A robot's last wrist housing is a 57 mm round barrel with a 3 mm wall, open at the top and at the front, and one part must close both openings. With z along the barrel from the drive's seat, the top edge is a 100 mm arc seen from the side, peaking at z = 88 at the back. The front is open beyond x = 9.7, down to z = 26. Behind that lower edge runs a groove of 26.3 mm radius, down to z = 21.5. Pockets in the side walls at ±y have their upper edges at z = 69.7, and small ribs stand in front of them. The drive's housing has a radius of 24.9 mm up to z = 53.5, and a moving cable loop above it reaches z = 81. A 17 mm wide badge, 1.2 mm thick, is bonded to the front from z = 35.5 upward. It meets knocks and splashes, is removed for service, and is needed 1,500 times a year.

Closing top and front in one piece leaves a single seam to seal. The hood is moulded in ABS, with a stepped round crown up to z = 94.5 and an apron down the front. Walls are about 2.2 mm, which leaves about 10 mm over the cable loop and, as the apron's inside tapers, 0.8 mm behind the foot of the badge's recess and 1.2 mm behind its top.

The apron's foot has no room for a catch: between drive housing and groove there are only 1.4 mm. A tongue about 1 mm thick, spanning 80°, drops behind the lower edge instead and holds the foot in.

Above, two catches snap into the side pockets. The housing's ribs stop them from sliding forward, and two lugs at the back locate the rim. The hood must come off for service, so its lip has a notch over each catch, 6 mm wide and 1 mm high, where a screwdriver can lift it. The barbs' backs slope at 45°: at 75° a friction of 0.27 would lock them, against a lever too, and ABS on metal has about 0.5. To bend a catch by 0.85 mm over its free 15 mm takes about 9 N. At 45° three times that, about 27 N, frees it, and the soft cord pushes with far less. A rebate behind a 0.9 mm lip takes a sponge cord, which seals behind the notches too. The mould needs four slides: one for the apron's face with the recess, one for its back above the tongue, and two for the catches.

The part in build123d (millimetres):

```python
"""Wrist hood. Cap and apron of the second wrist."""

import math
from typing import NamedTuple
from build123d import *

class Drive(NamedTuple):
    """A drive board. The link's harness plugs in at -x, power above and signals below; the bore's at -y and +y."""
    d: float
    link_mouth: float  # from the axis
    bore_mouth: float
    bore_pitch: float  # Molex Pico-Lock 2.0 in the wrist; Micro-Fit 3.0 in the arm, where the whole arm's current comes in
    signal_mouth: float
    brake_y: float  # the middle of the brake's socket, out of the bore plugs' way
    lead_r: float  # where the motor's leads come up, to be soldered into the board
    lead_d: float
    lead_pitch: float
    lead_hole: float  # in the rear plate
    solder_hole: float


WRIST_DRIVE = Drive(44, 19.5, 10, 2, 9, -6.3, 18.6, 1.2, 2.4, 1.9, 1)


class Clamp(NamedTuple):
    """The ring that holds the crossed roller bearing against the joint's tilting moment."""
    t: float
    screw: float
    length: float
    screws: int


class Module(NamedTuple):
    """Its origin is the face of the link that holds it; its output lies at -z, its drive board at +z."""
    d: float  # housing
    frame: int  # strain wave size: pitch circle in tenths of an inch
    ratio: int
    cup: float  # flexspline, from its boss to the circular spline
    spline: float  # width of the circular spline
    pilot: float  # its spigots
    boss: float  # flexspline boss
    boss_pcd: float
    boss_screw: float
    boss_screws: int
    tie_screws: int  # through motor housing and circular spline
    tie_length: float
    stack: float  # motor laminations
    stator_bore: float
    rotor_bore: float
    out_screw: float  # output flange to the next link
    out_screws: int
    side_screw: float  # radial, under the band
    side_length: float
    side_shift: float  # one of them stands out of step, so that the module goes into its link one way only
    motor_nm: float
    slip_nm: float  # at which the brake slips: over the heaviest load, under the gear's peak
    rated_nm: float
    peak_nm: float
    speed: float
    clamp: Clamp
    drive: Drive


SMALL = Module(50, 14, 80, 8, 6, 38, 23, 17, 3, 6, 8, 40, 12, 27, 20, 3, 6, 2.5, 6, 13, 0.18, 0.25, 10, 23, 225, Clamp(2, 2, 6, 8), WRIST_DRIVE)
WALL, COVER_WALL = 3, 2.2
DRAFT = 1  # degrees, on the catches and lugs
TOOL_D = 57
CATCH_WIDTH, CATCH_T, CATCH_PLAY, CATCH_LENGTH = 10, 1.8, 0.3, 15
CATCH_BARB, CATCH_NOSE, CATCH_RAMP = 0.8, 2, 45  # a ramp of 75 would lock by friction, against a lever too
NOTCH_WIDTH = 6  # for a screwdriver, in the lip over each catch
LUG_WIDTH, LUG_LENGTH, LUG_PLAY = 6, 3, 0.15  # take a push across a cover, so that its catches don't
SEAL_LIP = 0.9
SEAL_WIDTH = 1.4
SEAL_ROOM = 1
HOOD_Z, HOOD_SWEEP, HOOD_RIM = 88, 100, 2.3  # the second wrist's cap: its seam is an arc, highest at the back
HOOD_D, HOOD_TOP, HOOD_STEP_D, HOOD_STEP, HOOD_DOME_D, HOOD_DOME = 53.6, 91, 36, 93.2, 13, 94.5
TONGUE_ARC, TONGUE_Z, TONGUE_ROOT, TONGUE_SEAT = 80, 22, 30, 52.6  # holds the apron's foot behind the barrel's wall
SCOOP_R, SCOOP_DEPTH = 12, 3.2
APRON_X, APRON_Z, APRON_CORNER, APRON_PLAY = 9.7, 26, 5, 0.3
BADGE_WIDTH, BADGE_Z, BADGE_CORNER, BADGE_T = 17, 35.5, 5, 1.2  # its recess runs out through the hood's rim
UP = (Align.CENTER, Align.CENTER, Align.MIN)


def tan(degrees):
    return math.tan(math.radians(degrees))


def corners(section):
    """The corners of a half section; (r, z, c) is one with a chamfer c."""
    points = []
    for before, (r, z, *c), after in zip(section[-1:] + section[:-1], section, section[1:] + section[:1]):
        for other in (before, after) if c else ():
            way = Vector(other[0] - r, other[1] - z).normalized() * c[0]
            points.append((r + way.X, z + way.Y))
        points += [] if c else [(r, z)]
    return points


def half_section(section):
    with BuildSketch(Plane.XZ) as sketch:
        Polygon(*corners(section), align=None)
    return sketch.sketch


def turned(section):
    with BuildPart() as part:
        revolve(half_section(section), Axis.Z)
    return part.part


def ring(bore, d, z0, z1, edge=0):
    c = (edge,) if edge else ()
    return [(bore / 2, z0, *c * bool(bore)), (d / 2, z0, *c), (d / 2, z1, *c), (bore / 2, z1, *c * bool(bore))]


def chord(r, width):
    """How far from a barrel's axis the corners of a catch or lug meet its wall."""
    return math.sqrt(r ** 2 - (width / 2) ** 2)


def tab(width, length, height, play, front):
    """Hangs from a cover. The origin lies on the seam, on the inside of the wall that it meets; x points into that wall, z into the cover."""
    back = -play - CATCH_T
    with BuildPart() as arm:
        with BuildSketch(Plane.XZ):
            Polygon((back + 0.15, -length), *front, (-play, 0), (WALL - 1, 0), (WALL - 1, height), (back - height * tan(DRAFT), height), (back, 0), align=None)
        extrude(amount=width, both=True)
        with BuildSketch(Plane.YZ):
            tip, root = (width / 2 + z * tan(DRAFT) for z in (-length, height))
            Polygon((-tip, -length), (tip, -length), (root, height), (-root, height), align=None)
        extrude(amount=WALL, both=True, mode=Mode.INTERSECT)
    return arm.part


def ramp_z(x):
    """Of a barb's back."""
    return CATCH_NOSE - CATCH_LENGTH + (CATCH_BARB - x) / tan(CATCH_RAMP)


def catch(height):
    crest = ramp_z(CATCH_BARB)
    barb = [(-CATCH_PLAY - 0.2, -CATCH_LENGTH), (CATCH_BARB, crest - 0.4), (CATCH_BARB, crest), (-CATCH_PLAY, ramp_z(-CATCH_PLAY))]
    return tab(CATCH_WIDTH, CATCH_LENGTH, height, CATCH_PLAY, barb)


def lug(height):
    return tab(LUG_WIDTH, LUG_LENGTH, height, LUG_PLAY, [(-LUG_PLAY - 0.3, -LUG_LENGTH)])


def rebate(body, over_seam, height=SEAL_ROOM + 0.1):
    """Behind the lip of a cover's edge. body(wall) is the cover less a wall, over_seam(lift) the space from so high over its seat."""
    with BuildPart() as strip:
        add(body(SEAL_LIP))
        add(over_seam(SEAL_ROOM - height), mode=Mode.INTERSECT)
        add(over_seam(SEAL_ROOM), mode=Mode.SUBTRACT)
        add(body(SEAL_LIP + SEAL_WIDTH), mode=Mode.SUBTRACT)
    return strip.part


def hood_seam(x, lift=0.0):
    return HOOD_Z - HOOD_SWEEP + math.sqrt((HOOD_SWEEP + lift) ** 2 - (x + TOOL_D / 2) ** 2)


HOOD_CATCHES = [Rot(0, 0, a) * Pos(chord(TOOL_D / 2 - WALL, CATCH_WIDTH) + 0.1, 0, hood_seam(CATCH_WIDTH / 2 + 1)) for a in (90, 270)]
HOOD_LUGS = [Rot(0, 0, a) * Pos(chord(TOOL_D / 2 - WALL, LUG_WIDTH), 0, hood_seam(-TOOL_D / 6)) for a in (120, 240)]


def under_seam(lift=0.0):
    with BuildPart() as space:
        with BuildSketch(Plane.XZ):
            with Locations((-TOOL_D / 2, HOOD_Z - HOOD_SWEEP)):
                Circle(HOOD_SWEEP + lift)
        extrude(amount=TOOL_D, both=True)
    return space.part


def hood_space(lift=0.0, play=0.0):
    """The second wrist's open top and front window, seen from the side."""
    x, z = APRON_X + lift + play, APRON_Z + lift + play
    with BuildPart() as space:
        with BuildSketch(Plane.XZ) as side:
            with BuildLine():
                seam = ThreePointArc(*((along, hood_seam(along, lift)) for along in (-TOOL_D, 0, x - 0.4)))
                Polyline(seam @ 1, (x + 0.4, z), (TOOL_D, z), (TOOL_D, 120), (-TOOL_D, 120), seam @ 0)
            make_face()
            for end, grow in ((0, -lift), (-1, lift)):
                fillet(side.vertices().filter_by(lambda v: abs(v.X - x) < 1).sort_by(Axis.Y)[end], APRON_CORNER + grow)
        extrude(amount=TOOL_D, both=True)
    return space.part


def hood_crown(wall=0.0):
    """The round top with its step and dome, less the scoop at the front."""
    r, step, dome = HOOD_D / 2 - wall, HOOD_STEP_D / 2 - wall, HOOD_DOME_D / 2
    with BuildPart() as crown:
        with BuildSketch(Plane.XZ):
            with BuildLine():
                side = Polyline((0, APRON_Z + 30), (r + 0.5, APRON_Z + 30), (r, HOOD_TOP - 2.5 - wall / 2), (r - 3, HOOD_TOP - wall), (step + 0.5, HOOD_TOP - wall),
                                (step - 0.5, HOOD_STEP - wall), (dome, HOOD_STEP - wall))
                if wall:
                    Line(side @ 1, (0, HOOD_STEP - wall))
                else:
                    TangentArc((0, HOOD_DOME), side @ 1, tangent=(1, 0))
                Line((0, HOOD_STEP - wall if wall else HOOD_DOME), side @ 0)
            make_face()
        revolve(axis=Axis.Z)
        with Locations((HOOD_D / 2 - SCOOP_DEPTH + SCOOP_R, 0, hood_seam(HOOD_D / 2 - SCOOP_DEPTH) + HOOD_RIM + 0.5 - wall)):
            Cone(SCOOP_R + wall - 0.2, SCOOP_R + wall + 0.3, 30, align=UP, mode=Mode.SUBTRACT)
    return crown.part


def badge_outline(play=0.0):
    with BuildPart() as prism:
        with BuildSketch(Plane.YZ) as outline:
            with Locations((0, BADGE_Z - play)):
                Rectangle(BADGE_WIDTH + 2 * play, HOOD_Z - BADGE_Z, align=(Align.CENTER, Align.MIN))
            fillet(outline.vertices().group_by(Axis.Y)[0], BADGE_CORNER + play)
        extrude(amount=TOOL_D)
    return prism.part


def hood_room(wall=COVER_WALL):
    """Inside the apron, the rim and the crown."""
    with BuildPart() as room:
        revolve(half_section([(0, APRON_Z - 5), (TOOL_D / 2 - wall + 0.3, APRON_Z - 5), (TOOL_D / 2 - wall - 0.4, HOOD_TOP), (0, HOOD_TOP)]), Axis.Z)
        add(under_seam(HOOD_RIM - wall + 0.4), mode=Mode.INTERSECT)
        add(hood_crown(wall))
    return room.part


def hood_barrel(wall=0.0):
    return turned(ring(0, TOOL_D - 2 * wall, 0, HOOD_TOP))


def hood_tongue():
    inner, outer, wall, seal = SMALL.d / 2 + 0.1, TONGUE_SEAT / 2 - LUG_PLAY, TOOL_D / 2 - BADGE_T - 0.4, APRON_Z + SEAL_ROOM
    section = [(inner + 0.1, TONGUE_Z), (outer - 0.4, TONGUE_Z), (outer - 0.05, TONGUE_Z + 1), (outer, seal), (wall, seal), (wall, TONGUE_ROOT + 2), (inner, TONGUE_ROOT)]
    with BuildPart() as tongue:
        revolve(half_section(section).rotate(Axis.Z, -TONGUE_ARC / 2), Axis.Z, TONGUE_ARC)
    return tongue.part


with BuildPart() as hood:
    add(hood_barrel())
    add(under_seam(HOOD_RIM), mode=Mode.INTERSECT)
    add(hood_crown())
    add(hood_room(), mode=Mode.SUBTRACT)
    add(hood_space(play=APRON_PLAY), mode=Mode.INTERSECT)
    notches = Pos(0, 0, hood_seam(0)) * Box(NOTCH_WIDTH, TOOL_D + 1, NOTCH_WIDTH, mode=Mode.PRIVATE)  # as high as the cord's room
    add(hood_barrel(SEAL_LIP) + notches - hood_space(SEAL_ROOM), mode=Mode.SUBTRACT)
    add(badge_outline(0.15) - hood_barrel(BADGE_T), mode=Mode.SUBTRACT)
    for tongue, places, play in ((catch, HOOD_CATCHES, CATCH_PLAY), (lug, HOOD_LUGS, LUG_PLAY)):
        for at in places:
            rim = at * Pos(-play, 0, -1) * Box(WALL, 2 * CATCH_WIDTH, 8, align=(Align.MIN, Align.CENTER, Align.MIN), mode=Mode.PRIVATE)
            add((at * tongue(12) & hood_room(COVER_WALL / 2)) - (rim & under_seam()) - rebate(hood_barrel, hood_space))
    add(hood_tongue())

result = hood.part
```
